When a robot's wrist tilts too far, the tool's neck must land on something soft. The working range is 115° each way from straight ahead, and contact should come just beyond it.

The part sits between the two ears of the wrist fork. The gap is 30 mm wide. Its flat floor lies 52 mm behind the tilt axis and is about 84 mm high, with one M4 thread in the middle. A screw pocket 22 mm wide takes away its last 5 mm at the lower end. The ears beside it are nearly 83 mm high where the flange comes down. A drum 84 mm in diameter turns about the axis in the same gap and must not be touched. The neck is 28 mm across from 42 to 57 mm out from the axis, and the tool flange beyond it 50 mm.

At the drive's peak, 39 N m, the neck pushes with about 780 N. Full speed is 400 deg/s. Expect dust and some oil. One per robot, 1,500 a year.

Both ends of the range can share one block, since a single screw sits midway between them. It is 28 × 80 mm and 18 mm high at the ends, so it fits the gap with 1 mm each side.

The middle is hollowed to a 44 mm radius about the tilt axis, 2 mm clear of the drum. That leaves 8 mm at the centre and a horn at each end. The neck meets a horn at 115.5°, and the flange's edge touches the horn's end nearly two degrees past 115°.

Horns of rubber alone are too soft for the room they have. The flange is wider than the gap, and about 2.9° past 115° its steel strikes the fork's ears. By then it has sunk only 0.9 mm into a plain block 16 mm high and the neck 0.1 mm, which bears less than 100 N of the 780 N, so the blow ends metal on metal. So the rubber sits on a steel core that stands on the floor, 3 mm thick under the screw and rising into both horns, with 1.5 mm of rubber over it there. The horns' tops slope along the neck as it lies at 115.5°, 18 mm high at the outer end and 21 mm at the hollow. Even with that rubber squeezed to nothing, the core stops the neck by about 117.3°. The flange is then still about 0.5 mm from the ears and 2 mm from the core.

Nitrile rubber stands the oil, and compression moulding bonds it to the core, which is blasted and primed first. The core's foot stays bare, so that steel stands on the floor. The sides taper by 1 mm for release.

Rubber under a screw head creeps and the screw works loose. So the M4 screw tightens on the core, through a 4.5 mm hole and sunk in an 8 mm well. A 5 mm steel sleeve in the rubber is too small for this. Its end is only 5.8 mm²: at 3 N m the screw pulls about 3.75 kN, which makes 650 MPa, and the sleeve sinks into the fork's cast aluminium. Under the core the same pull spreads over at least 60 mm², which makes about 60 MPa.

The core is a piece of its own, asked for in place of the sleeve: mild steel S235, laser-cut from 20 mm plate, then drilled and counterbored. It is 74 mm long, so that it ends where the screw pocket begins. The program draws it first and then the rubber round it, and its result is the rubber. How the horns stand repeated hits at full speed is to be tested.

CAD program (FreeCAD, mm):

```python
"""Damper 5. Its horns meet the flange's neck just beyond the range.

The origin is the middle of the gap's floor: x runs across the gap, y along the floor's height, and z toward the tilt axis, which lies at z = 52.
"""

import FreeCAD as App
import Part
from FreeCAD import Vector

EAR = 52
HEIGHT = 22  # before the horns' tops are sloped
HOLLOW, NECK, LANDING = 44, 14, 115.5  # radii of the drum's room and of the neck, and the tilt at which the neck lands
COVER, CORE_SIZE = 1.5, (20, 74)  # the rubber over the steel core, and the core's foot


def panel(size, radius, z=0, grow=0):
    """The wire round a rounded rectangle at height z, grown outward."""
    u, v = size[0] / 2 - radius, size[1] / 2 - radius
    corners = [(u, -v, 270), (u, v, 0), (-u, v, 90), (-u, -v, 180)]
    arcs = [Part.makeCircle(radius + grow, Vector(x, y, z), Vector(0, 0, 1), start, start + 90) for x, y, start in corners]
    edges = []
    for arc, following in zip(arcs, arcs[1:] + arcs[:1]):
        edges += [arc, Part.makeLine(arc.Vertexes[-1].Point, following.Vertexes[0].Point)]
    return Part.Wire(edges)


def clearances(cover=0):
    """Room for the drum, and for the neck where it lands at each end of the range; grown by the cover, it shapes the core."""
    drum = Part.makeCylinder(HOLLOW + cover, 40, Vector(-20, 0, EAR), Vector(1, 0, 0))
    width = 2 * (NECK + cover)
    neck = Part.makeBox(40, width, 40, Vector(-20, -width / 2, EAR + 30))
    return [drum] + [neck.rotated(Vector(0, 0, EAR), Vector(1, 0, 0), tilt) for tilt in (-LANDING, LANDING)]


# The steel core is a piece of its own, on which the rubber is moulded
core = Part.Face(panel(CORE_SIZE, 1)).extrude(Vector(0, 0, HEIGHT))
for room in clearances(COVER):
    core = core.cut(room)

body = Part.makeLoft([panel((28, 80), 5), panel((28, 80), 5, HEIGHT, -1)], True, True)
screw_well = Part.makeCylinder(9 / 2, HEIGHT)

piece = body
for room in clearances() + [core, screw_well]:
    piece = piece.cut(room)

result = piece.removeSplitter()
Part.show(result)
```
